This box carries a robot tool's two contact blocks and their wiring. It hangs on a 45 mm high block, on a ledge 89 mm wide and 13 mm below the top, with a 75 mm arc behind, centred 79.5 mm inside the joint. The ledge has M6 threads at ±36.5 mm, 6 mm in, and 5.1 mm holes for 5 mm dowels at ±28 mm, 4.5 mm in. A strap's M4 screws enter from below at 0 and ±24 mm, 7 mm out, seated 3.8 mm up. The blocks sit at ±31.6 mm, 17.2 mm out, tops 4.7 mm below the face: flanges 34.2 x 4 mm, bodies 24.9 mm with an O-ring and, 8.8 mm below the top, a groove for a locking screw, each with a 1.5 mm clocking pin 14 mm towards the joint. A 133 x 45 mm cover closes the outer end with M5 screws at ±62 mm, 4.5 and 40.5 mm up. Tugs bring 7.3 N m. Coolant mist; 400 a year.

The contacts need wells from above and the wires need room from the end, so I mill it from those two sides, and the strap's seat and the lip's underside from below. At 400 a year, 6061-T6 from the solid avoids a casting die; it is anodised against the mist.

The block is 133 x 42.5 x 45 mm plus its lip. Each well is 34.5 mm wide, over a 25 mm bore with a 0.6 mm lead for the O-ring. A 4.8 mm slot drains it to the side.

The wiring pocket is 111 mm wide and gets shallower in steps. At the mouth it is 31 mm high. Deepest in, its floor rises to 15.5 mm, which leaves metal over the strap's M4 threads. Its roof at 28.5 mm leaves the bores 7.8 mm long.

From the pocket's mouth, an M3 hole reaches each bore to lock its block, and a key gets there straight from the open end. An M4 thread takes the earth tag, on a toothed washer that bites through the anodising. The rim has a groove for a 1.5 mm O-ring, squeezed by a fifth.

The model, in CadQuery:

```python
"""Housing."""

import math
import cadquery as cq


class Thread:
    def __init__(self, d, pitch, core, clear):
        self.d, self.pitch, self.core, self.clear = d, pitch, core, clear


M3 = Thread(3, 0.5, 2.5, 3.4)
M4 = Thread(4, 0.7, 3.3, 4.5)
M5 = Thread(5, 0.8, 4.2, 5.5)
M6 = Thread(6, 1, 5, 6.6)
DRILL_POINT = 140
PITCHES_UNDER_TAP = 2
LEAD = 0.3  # lead-in of seats and dowel holes
EDGE = 0.5  # chamfer of the housing's outer edges
CORNER_R = 1
DOWEL_PRESS_D = 4.98
GROOVE_W = 2.1
GROOVE_DEPTH = 1.2
RING_LEAD = 0.6  # lead-in of a bore, wider than the O-ring that enters it
PLATE_W, PLATE_H = 159, 45
HALF = PLATE_W / 2
LEDGE_Z = 32
LEDGE_SCREWS = [(-36.5, 6), (36.5, 6)]
LEDGE_DOWELS = [(-28, 4.5), (28, 4.5)]
LIP_HALF, LIP_ARC_R, LIP_CORNER_R = 44.2, 75.6, 2.9
LIP_BORE_D, LIP_BORE_DEPTH = 10.5, 6.5
RELIEF_R, RELIEF_END = 3.25, (46.4, -1.4)
RELIEF_START = (LIP_HALF + RELIEF_R, 3)
CLEAT_SEAT_Z = 3.8
STEP_DEPTH = 13.8
CLEAT_XS, MODULE_ROW_Y = (-24, 0, 24), -7
CLEAT_THREAD_DEPTH = 8
HOUSING_W, HOUSING_L = 133, 42.5
BLOCK_X, BLOCK_Y = 31.6, -17.2
WELL_D, BLOCK_TOP_Z, DRAIN_W = 34.5, 40.3, 4.8
BLOCK_FLANGE_T, BLOCK_BORE_D = 4, 25
WELL_Z = BLOCK_TOP_Z - BLOCK_FLANGE_T
KEY_PIN_R = 14
POCKET_W, POCKET_R, POCKET_Z, MOUTH_TOP_Z, ROOF_Z, SHELF_Z = 111, 7, 7, 38, 28.5, 15.5
POCKETS = [(POCKET_Z, MOUTH_TOP_Z, 6.5), (POCKET_Z, ROOF_Z, 27.5), (SHELF_Z, ROOF_Z, 38.5)]  # bottom, top, depth
SEAL_OFFSET = 3  # from the pocket to the middle of the seal groove
COVER_SCREWS = [(x, z) for x in (-62, 62) for z in (4.5, 40.5)]
COVER_THREAD_DEPTH = 11
MOUTH_WALL_Y = POCKETS[0][2] - HOUSING_L  # takes the earth screw and the blocks' set screws
EARTH_SCREW, EARTH_THREAD_DEPTH = (46, 32.8), 9
SET_SCREW_Z = 31.5
SPRING_PIN_D = 1.5  # nominal diameter: that of the drilled hole
SPRING_PIN_L = 8  # length
MID_Z = PLATE_H / 2


def drill_depth(thread, depth):
    return depth + PITCHES_UNDER_TAP * thread.pitch


def ledge_corner(half, arc_r, corner_r):
    """Centre of the right-hand corner of a ledge or lip, and where the corner runs into the arc behind."""
    x = half - corner_r
    y = HALF - math.sqrt((arc_r + corner_r) ** 2 - x**2)
    share = arc_r / (arc_r + corner_r)
    return (x, y), (x * share, HALF + (y - HALF) * share)


MODULE_CLEAT_THREADS = [(x, MODULE_ROW_Y) for x in CLEAT_XS]
WELLS = [(-BLOCK_X, BLOCK_Y), (BLOCK_X, BLOCK_Y)]
KEY_PINS = [(x, y + KEY_PIN_R) for x, y in WELLS]
SET_SCREWS = [(x, SET_SCREW_Z) for x, _ in WELLS]


def turned(*profile):
    """A solid of revolution about z from (radius, z) points."""
    return cq.Workplane("XZ").polyline(profile).close().revolve(360, (0, 0, 0), (0, 1, 0))


def point_length(d):
    return d / 2 / math.tan(math.radians(DRILL_POINT / 2))


def bore(d, depth, lead=0.0, pointed=False):
    """A hole down from z = 0, with a lead-in."""
    mouth = [(d / 2 + lead, 0), (d / 2, -lead)] if lead else [(d / 2, 0)]
    return turned((0, 0), *mouth, (d / 2, -depth), (0, -depth - pointed * point_length(d)))


def tapped(thread, depth):
    """A blind thread down from z = 0, with the tap drill's run-on."""
    r, core, end = thread.d / 2, thread.core / 2, drill_depth(thread, depth)
    return turned((0, 0), (r, 0), (r, -depth), (core, -depth), (core, -end), (0, -end - point_length(thread.core)))


def spots(tool, points, z):
    """The tool at (x, y) points on the level z."""
    plane = cq.Workplane("XY", origin=(0, 0, z))
    return plane.pushPoints(points).eachpoint(lambda loc: tool.val().moved(loc), True)


def face_spots(tool, points, y):
    """The tool at (x, z) points on an upright face, turned to cut towards +y."""
    plane = cq.Workplane("XZ", origin=(0, y, 0))
    return plane.pushPoints(points).eachpoint(lambda loc: tool.val().moved(loc), True)


def pocket(width, height, radius, depth, mid_z):
    """A rounded rectangle sunk from the rim."""
    return (
        cq.Workplane("XZ", origin=(0, -HOUSING_L, mid_z))
        .rect(width, height)
        .extrude(-depth)
        .edges("|Y")
        .fillet(radius)
    )


def band(width, height, radius, wide):
    """A closed groove, wide across, along a rounded rectangle."""
    outer = pocket(width + wide, height + wide, radius + wide / 2, GROOVE_DEPTH, MID_Z)
    return outer.cut(pocket(width - wide, height - wide, radius - wide / 2, GROOVE_DEPTH, MID_Z))


COVER_SEAL = (POCKET_W + 2 * SEAL_OFFSET, MOUTH_TOP_Z - POCKET_Z + 2 * SEAL_OFFSET, POCKET_R + SEAL_OFFSET)

# block, open towards the rim
housing = (
    cq.Workplane("XY")
    .box(HOUSING_W, HOUSING_L, PLATE_H, centered=(True, False, False))
    .translate((0, -HOUSING_L, 0))
    .edges("|Z and >Y")
    .fillet(CORNER_R)
    .faces("<Z or >Z")
    .edges("not <Y")
    .chamfer(EDGE)
)

# lip with its root reliefs, counterbored screw holes and reamed dowel holes
(_, corner_y), blend = ledge_corner(LIP_HALF, LIP_ARC_R, LIP_CORNER_R)
lip = (
    cq.Workplane("XY", origin=(0, 0, LEDGE_Z))
    .moveTo(-LIP_HALF, -EDGE)
    .lineTo(LIP_HALF, -EDGE)
    .lineTo(LIP_HALF, corner_y)
    .tangentArcPoint(blend, relative=False)
    .threePointArc((0, HALF - LIP_ARC_R), (-blend[0], blend[1]))
    .tangentArcPoint((-LIP_HALF, corner_y), relative=False)
    .close()
    .extrude(PLATE_H - LEDGE_Z)
)
run_x, run_y = RELIEF_START[0] - RELIEF_END[0], RELIEF_START[1] - RELIEF_END[1]
relief = (
    cq.Workplane("XY", origin=(0, 0, LEDGE_Z))
    .center((RELIEF_START[0] + RELIEF_END[0]) / 2, (RELIEF_START[1] + RELIEF_END[1]) / 2)
    .slot2D(math.hypot(run_x, run_y) + 2 * RELIEF_R, 2 * RELIEF_R, math.degrees(math.atan2(run_y, run_x)))
    .extrude(PLATE_H - LEDGE_Z)
)
housing = (
    housing.union(lip)
    .cut(relief)
    .cut(relief.mirror("YZ"))
    .copyWorkplane(cq.Workplane("XY", origin=(0, 0, PLATE_H)))
    .pushPoints(LEDGE_SCREWS)
    .cboreHole(M6.clear, LIP_BORE_D, LIP_BORE_DEPTH, PLATE_H - LEDGE_Z)
    .cut(spots(bore(DOWEL_PRESS_D, PLATE_H - LEDGE_Z, LEAD), LEDGE_DOWELS, PLATE_H))
)

# cleat seat
step = cq.Workplane("XY").box(2 * HOUSING_W, 2 * STEP_DEPTH, CLEAT_SEAT_Z, centered=(True, True, False))
cleat_thread = tapped(M4, CLEAT_THREAD_DEPTH).rotate((0, 0, 0), (1, 0, 0), 180)
housing = housing.cut(step).cut(spots(cleat_thread, MODULE_CLEAT_THREADS, CLEAT_SEAT_Z))

# pockets and seal groove
for bottom, top, depth in POCKETS:
    radius = min(POCKET_R, (top - bottom) / 2 - EDGE)
    housing = housing.cut(pocket(POCKET_W, top - bottom, radius, depth, (bottom + top) / 2))
housing = housing.cut(band(*COVER_SEAL, GROOVE_W))

# threads from the front
housing = (
    housing.cut(face_spots(tapped(M5, COVER_THREAD_DEPTH), COVER_SCREWS, -HOUSING_L))
    .cut(face_spots(tapped(M4, EARTH_THREAD_DEPTH), [EARTH_SCREW], MOUTH_WALL_Y))
    .cut(face_spots(bore(M3.d, BLOCK_Y - MOUTH_WALL_Y), SET_SCREWS, MOUTH_WALL_Y))
)

# wells
drains = (
    cq.Workplane("XY", origin=(0, 0, BLOCK_TOP_Z))
    .pushPoints([(-HOUSING_W / 2, BLOCK_Y), (HOUSING_W / 2, BLOCK_Y)])
    .box(HOUSING_W - 2 * BLOCK_X, DRAIN_W, PLATE_H, centered=(True, True, False))
)
housing = (
    housing.cut(spots(bore(WELL_D, PLATE_H - WELL_Z, LEAD), WELLS, PLATE_H))
    .cut(spots(bore(BLOCK_BORE_D, WELL_Z - ROOF_Z, RING_LEAD), WELLS, WELL_Z))
    .cut(spots(bore(SPRING_PIN_D, SPRING_PIN_L - BLOCK_FLANGE_T, pointed=True), KEY_PINS, WELL_Z))
    .cut(drains)  # drains the wells
)

result = housing
```
